Between the two skins of a glider's right inner wing panel goes a light filler that keeps them apart. The skins are 0.47 mm ASA (modulus 2,200 MPa), and see up to 5 MPa of compression without being allowed to buckle. The panel is 383 mm long and up to 14 mm deep. From the root rib's outer face, 2 mm out, the filler runs to a rib on the slanted outer end, and from a nose strip ending 7.5 mm behind the leading edge to a rear strip 6.3 mm ahead of the hinge. A 10 mm tube (root to 170 mm) and a 7.9 mm tube (on to 382 mm) lie 78 mm ahead of the hinge, 6.4 mm above the underside. From below, a servo fits at 180 to 218 mm and a radio receiver at 262 to 304 mm, with leads from the root and on to the outer panel. Fittings in the root rib also reach into the filler's space, measured from the root and placed ahead of the hinge: a 14 x 5 mm plug (to 8 mm, centred 56 mm ahead and 5.5 mm up), a 3 mm pin (to 8 mm, 116 mm ahead and 6 mm up) and a tongue's head 16 mm wide and 1.5 mm thick (to 9 mm, 33 mm ahead, its underside 4 mm up). At the outer end a 3 mm pin, 44 mm ahead and 4.4 mm up, stands 2.4 mm through the rib. The yearly need is 200.

A solid block would hold the skins, but most of it would be dead weight. I rout rigid polyurethane foam into a lattice and let the skin's buckling set the window width. At 20 mm the skin holds 6.5 x 2,200 x (0.47/20)² = 7.9 MPa, against 5 MPa applied. So no window is wider than 20 mm across the chord, and lands of 4 mm split the wider bays.

The board is cut from both sides: the curved top from one, and from the other all that must open downward. The tubes lie in grooves 10.1 and 8.1 mm wide, open below, so the core drops over them. With foam on both sides of the tubes, it also works as the spar's web.

The servo's pocket has its roof 8.2 mm above the underside; the receiver's pocket and the 7 mm lead channels stop at 6.4 mm. Inside corners are 3.2 mm in radius, so a 6 mm cutter can make them. The outer end is mitred to lie against its rib.

CAD program (build123d, mm):

```python
"""Right inner core."""

import math
from bisect import bisect
from functools import cache
from itertools import accumulate
from build123d import *

GLUE = 0.15  # bond line to a wing skin or a printed piece
PLAY = 0.1  # bond line round a tube, pin or magnet
THIN_PLY = 1.5
PLY = 2
HEEL_SOCKET = 1
SPAN = 1550
ROOT_X = 40
INNER_L, OUTER_L = 383, 277
INNER_DIHEDRAL, OUTER_DIHEDRAL = 2.5, 5
CRANK_GAP = GLUE  # the inner panel's end is mitred and glued to the outer one
TIP_L = (SPAN / 2 - ROOT_X - (INNER_L + CRANK_GAP) * math.cos(math.radians(INNER_DIHEDRAL))) / math.cos(math.radians(OUTER_DIHEDRAL)) - OUTER_L
PLANFORM = ((0, 137, 14.2, 3.9, 27), (160, 134, 13.9, 3.8, 26), (280, 130, 13.4, 3.7, 25), (383, 124, 12.9, 3.6, 24), (470, 116, 12.1, 3.3, 22.5), (560, 103, 10.8, 2.9, 20),
            (620, 88, 9.3, 2.6, 17.5), (660, 72, 7.7, 2.3, 15.5), (700, 46, 5.4, 2, 12), (724, 21, 3.4, 1.8, 9.5), (INNER_L + OUTER_L + TIP_L, 4, 1.8, 1.6, 8))
MH32 = ((0, 0.387, 1), (0.004, 0.472, 0.84), (0.012, 0.544, 0.72), (0.03, 0.646, 0.555), (0.06, 0.749, 0.39), (0.12, 0.883, 0.215), (0.18, 0.952, 0.113), (0.26, 0.997, 0.035),
        (0.36, 1, 0), (0.48, 0.948, 0), (0.6, 0.849, 0), (0.72, 0.706, 0), (0.84, 0.54, 0), (0.92, 0.415, 0), (1, 0.282, 0))
FLAT_FROM = 8  # the row of MH32 from which the underside is flat
SKIN = 0.47
PARTING_Z, PARTING_ANGLE = 1, 1.9  # the plane in which the skins meet, at the hinge
HINGE_GAP = 0.3
SPAR_Y, SPAR_Z, OUTER_SPAR_DROP = -78, 6.4, 0.4
SLEEVE_D = 10
SLEEVE_L = 170
SPAR_D = 7.9
OUTER_SPAR_D = 5.9
OUTER_SPAR_L = 203
REAR_SPAR_W, NOSE_STRIP = 6, (1.5, 7.5)  # the leading-edge strip lies between these distances from the nose
CORE_REAR = -HINGE_GAP - REAR_SPAR_W - PLAY
INNER_BAYS, OUTER_BAYS = ((14, 81), (87, 163), (169, 243), (249, 315), (321, 375)), ((8, 69), (75, 133), (139, 197), (213, 269))
CORE_WINDOWS = {"inner": ((None, -86, INNER_BAYS), (-70, -27, ((28, 81), (87, 174), (224, 256), (310, 366))), (-23, -9.5, INNER_BAYS)),
                "outer": ((None, -84, OUTER_BAYS[:2]), (-72, -27, ((58, 133),)), (-23, -9.5, OUTER_BAYS[:2]),
                          (-70, -46, OUTER_BAYS[2:3]), (None, -46, OUTER_BAYS[3:]), (-34, -10, OUTER_BAYS[2:]))}
WINDOW_W, CORE_LAND, CORE_CORNER = 24, 4, 3.2
LOW_ROOF, HIGH_ROOF = 6.4, 8.2  # of the pockets in a core's underside
LEAD_WAY = (-34.5, 3.7, 7, 3.6)  # y, z, width, height in a rib
PIN_AT = (-116, 6)
PIN_L = 16
PIN_IN = 8
CRANK_PIN_AT = (-44, 4.4)
PLUG_AT = (-56, 5.5)
PLUG = (14, 5, 8)
TONGUE_AT = (-33, 4)
TONGUE_W = 10
DOWEL_AT, DOWEL_D, DOWEL_L, DOWEL_IN = (-42, 3.4), 3, 166, 22  # carries the tip back into the outer core
DOWEL_FROM = OUTER_L + DOWEL_IN - DOWEL_L
FLAP_SERVO_X, AILERON_SERVO_X = 212, 46
SERVO_Y = -50
BAY_X = (-32, 6)
BAY_Y = (-73, -38)
CHAMBER_X = (262, 304)
CHAMBER_Y = (-70, -42)
LEAD_BRANCHES = (((18, PLUG_AT[0]), (52, LEAD_WAY[0])), ((162, LEAD_WAY[0]), (183, SERVO_Y + HEEL_SOCKET)), ((238, LEAD_WAY[0]), (265, sum(CHAMBER_Y) / 2)))


def tan(a): return math.tan(math.radians(a))


def at(place, x=0, y=0, z=0):
    """A point of a frame, in the coordinates in which that frame is placed."""
    return (place * Pos(x, y, z)).position


CRANK = Pos(INNER_L + CRANK_GAP, 0, 0) * Rot(0, INNER_DIHEDRAL - OUTER_DIHEDRAL, 0)
MITRE = CRANK * Pos(-CRANK_GAP, 0, 0) * Location(Plane.YZ)
PANELS = {"inner": (0, INNER_L), "outer": (INNER_L, OUTER_L)}


def faired(keys, rows, key):
    """The row at key, on curves that pass through the given rows and never overshoot them."""
    steps = [b - a for a, b in zip(keys, keys[1:])]
    rates = [[(v - u) / h for u, v in zip(a, b)] for a, b, h in zip(rows, rows[1:], steps)]
    slopes = [rates[0], *([2 * p * q / (p + q) if p * q > 0 else 0 for p, q in zip(a, b)] for a, b in zip(rates, rates[1:])), rates[-1]]
    k = min(max(bisect(keys, key) - 1, 0), len(steps) - 1)
    t, h = (key - keys[k]) / steps[k], steps[k]
    return [(1 + 2 * t) * (1 - t) ** 2 * a + t * (1 - t) ** 2 * h * p + t * t * (3 - 2 * t) * b + t * t * (t - 1) * h * q
            for a, b, p, q in zip(rows[k], rows[k + 1], slopes[k], slopes[k + 1])]


def spread(a, b, count):
    return [a + (b - a) * k / (count - 1) for k in range(count)]


def inward(points, inset):
    """A clockwise run of plane points, moved inward by inset. Its first and last points have their neighbours given."""
    moved = []
    for before, point, after in zip(points, points[1:], points[2:]):
        a, b = Vector(point) - Vector(before), Vector(after) - Vector(point)
        along = (a.normalized() * b.length + b.normalized() * a.length).normalized()
        moved.append((point[0] + inset * along.Y, point[1] - inset * along.X))
    return moved


def planform(station):
    return faired([row[0] for row in PLANFORM], PLANFORM, station)[1:]


def wing_section(station, inset=0):
    """Upper and lower points (y, z) from the nose to the hinge gap, inset square to the surface."""
    ahead, thick, hinge, _ = planform(station)
    nose = PARTING_Z + ahead * tan(PARTING_ANGLE)
    upper, lower = [], []
    for u, top, bottom in MH32:
        y = -ahead + u * (ahead - HINGE_GAP)
        upper.append((y, thick * top + (nose - thick * MH32[0][1]) * bottom + (hinge - thick * MH32[-1][1]) * u ** 3))
        lower.append((y, nose * bottom))
    beyond = [(2 * side[-1][0] - side[-2][0], 2 * side[-1][1] - side[-2][1]) for side in (lower, upper)]
    ring = inward([beyond[0], *lower[:0:-1], *upper, beyond[1]], inset)
    lower, upper = ring[len(MH32) - 1::-1], ring[len(MH32) - 1:]
    return upper, lower[:FLAT_FROM] + [(y, inset) for y, _ in lower[FLAT_FROM:]]


MH32_KNOTS = [0, *accumulate(math.hypot(b[0] - a[0], 0.1 * (b[1] - a[1])) for a, b in zip(MH32, MH32[1:]))]


def upper_edges(x, points):
    return [Edge.make_spline([Vector(x, y, z) for y, z in points], parameters=MH32_KNOTS)]


def lower_edges(x, points):
    points = [Vector(x, y, z) for y, z in points]
    return [Edge.make_spline(points[:FLAT_FROM + 1], parameters=MH32_KNOTS[:FLAT_FROM + 1]), Edge.make_line(points[FLAT_FROM], points[-1])]


def wing_wire(x, upper, lower):
    return Wire([*upper_edges(x, upper), Edge.make_line((x, *upper[-1]), (x, *lower[-1])), *lower_edges(x, lower)])


def skin_stations(panel):
    start, length = PANELS[panel]
    return [(x, start + x) for x in spread(0, length, 9)]


def window(xs, ys, corner):
    with BuildSketch() as outline:
        with Locations((sum(xs) / 2, sum(ys) / 2)):
            RectangleRounded(xs[1] - xs[0], ys[1] - ys[0], corner)
    return outline.sketch


def block(xs, ys):
    with BuildSketch() as outline:
        with Locations((sum(xs) / 2, sum(ys) / 2)):
            Rectangle(abs(xs[1] - xs[0]), abs(ys[1] - ys[0]))
    return outline.sketch


def about(middle, length):
    return middle - length / 2, middle + length / 2


OUTER_SPAR = Pos(INNER_L, SPAR_Y, SPAR_Z)


def outer_spar_at(x):
    """A point of the outer spar's axis, in the outer panel's frame."""
    return Vector(x, SPAR_Y, at(CRANK.inverse() * OUTER_SPAR).Z - x * tan(OUTER_SPAR_DROP))


@cache
def wing_inside(panel):
    """The room between a panel's skins, less their bond lines."""
    return Solid.make_loft([wing_wire(x, *wing_section(station, SKIN + GLUE)) for x, station in skin_stations(panel)])


def wing_band(panel, xs, front, rear=None):
    """A band along a panel seen from above, between two distances from the nose; the core's runs back to the rear spar."""
    def along_nose(behind): return [(x, behind - planform(station)[0]) for x, station in skin_stations(panel)]
    ahead = along_nose(front)
    aft = along_nose(rear) if rear else [(x, CORE_REAR) for x, _ in (ahead[0], ahead[-1])]
    with BuildSketch() as band:
        with BuildLine():
            Spline(*ahead)
            Spline(*aft) if rear else Line(*aft)
            for k in (0, -1):
                Line(ahead[k], aft[k])
        make_face()
        add(block(xs, (-200, 0)), mode=Mode.INTERSECT)
    return band.sketch


CORE_MITRE = MITRE * Pos(0, 0, -THIN_PLY - PLAY)


def core_outline(panel):
    xs = (PLY + PLAY, CORE_MITRE.position.X) if panel == "inner" else (THIN_PLY + PLAY, OUTER_L - THIN_PLY - PLAY)
    return wing_band(panel, xs, NOSE_STRIP[1] + PLAY)


def core_windows(panel):
    """Lightening windows, and a relief where a spar's groove steps down or ends."""
    def nose(x): return NOSE_STRIP[1] + CORE_LAND - planform(PANELS[panel][0] + x)[0]
    with BuildSketch() as windows:
        for front, rear, bays in CORE_WINDOWS[panel]:
            for xs in bays:
                fronts = [front or nose(x) for x in xs]
                lanes = math.ceil((rear - fronts[0]) / WINDOW_W)
                for lane in range(lanes):
                    ahead, behind = ([y + (rear + CORE_LAND - y) * (lane + k) / lanes - k * CORE_LAND for y in fronts] for k in (0, 1))
                    Polygon(*zip(xs, ahead), *zip(xs[::-1], behind[::-1]), align=None)
        end, d = (SLEEVE_L, SLEEVE_D) if panel == "inner" else (OUTER_SPAR_L, OUTER_SPAR_D)
        add(block((end - 4, end + 7), about(SPAR_Y, d + 1.4)))
        fillet(windows.vertices(), CORE_CORNER)
    return windows.sketch


def core_grooves(panel):
    """The seats of the tubes, open below: both ends of the axis, and the width."""
    if panel == "inner":
        return [(Vector(x0, SPAR_Y, SPAR_Z), Vector(x1, SPAR_Y, SPAR_Z), d) for x0, x1, d in ((-5, SLEEVE_L + 1, SLEEVE_D + PLAY), (SLEEVE_L, INNER_L + 5, SPAR_D + 2 * PLAY))]
    return [(outer_spar_at(-5), outer_spar_at(OUTER_SPAR_L + 1), OUTER_SPAR_D + 2 * PLAY), (Vector(DOWEL_FROM - 6, *DOWEL_AT), Vector(OUTER_L + 5, *DOWEL_AT), DOWEL_D + PLAY)]


def core_pockets(panel):
    """Pockets in a core's underside for servo, radio unit, leads and fittings: the height of the roof, and the outline."""
    y, _, width, _ = LEAD_WAY
    servo = FLAP_SERVO_X if panel == "inner" else AILERON_SERVO_X
    with BuildSketch() as high:
        add(window([servo + x for x in BAY_X], (SPAR_Y + 2, BAY_Y[1] + 0.6), CORE_CORNER))
        if panel == "inner":
            add(window((-5, 22), about(PLUG_AT[0], PLUG[0] + 4), CORE_CORNER))
            add(window((-5, PIN_L - PIN_IN + 2), about(PIN_AT[0], width), CORE_CORNER))
    with BuildSketch() as low:
        if panel == "inner":
            add(window((-5, PLY + 10), about(TONGUE_AT[0], TONGUE_W + 7), CORE_CORNER))
            add(window(CHAMBER_X, CHAMBER_Y, CORE_CORNER))
            add(window((INNER_L - 11, INNER_L + 5), (CRANK_PIN_AT[0] - 4, y + width / 2), CORE_CORNER))
            for start, end in (*LEAD_BRANCHES, (LEAD_BRANCHES[0][1], (INNER_L - 5, y))):
                SlotCenterPoint((Vector(start) + Vector(end)) / 2, end, width)
        else:
            add(window((-5, servo + BAY_X[0] + 7), (CRANK_PIN_AT[0] - 9, y + width / 2), CORE_CORNER))
    return (LOW_ROOF, low.sketch), (HIGH_ROOF, high.sketch)


@cache
def core(panel):
    """A lattice of rigid foam, glued to both skins: it is the spar's web, and keeps the skins from buckling."""
    with BuildPart() as part:
        add(wing_inside(panel))
        extrude(core_outline(panel), 20, both=True, mode=Mode.INTERSECT)
        if panel == "inner":
            split(bisect_by=Plane(CORE_MITRE), keep=Keep.BOTTOM)
        extrude(core_windows(panel), 20, both=True, mode=Mode.SUBTRACT)
        for start, end, width in core_grooves(panel):
            with BuildSketch(Plane(start, x_dir=(0, 1, 0), z_dir=end - start)):
                Circle(width / 2)
                Rectangle(width, 10, align=(Align.CENTER, Align.MAX))
            extrude(amount=(end - start).length, mode=Mode.SUBTRACT)
        for roof, outline in core_pockets(panel):
            extrude(outline, roof, dir=(0, 0, 1), mode=Mode.SUBTRACT)
    return part.part


piece = core("inner")

with BuildPart() as twin:
    add(mirror(piece, Plane.YZ, mode=Mode.PRIVATE))

result = twin.part
```
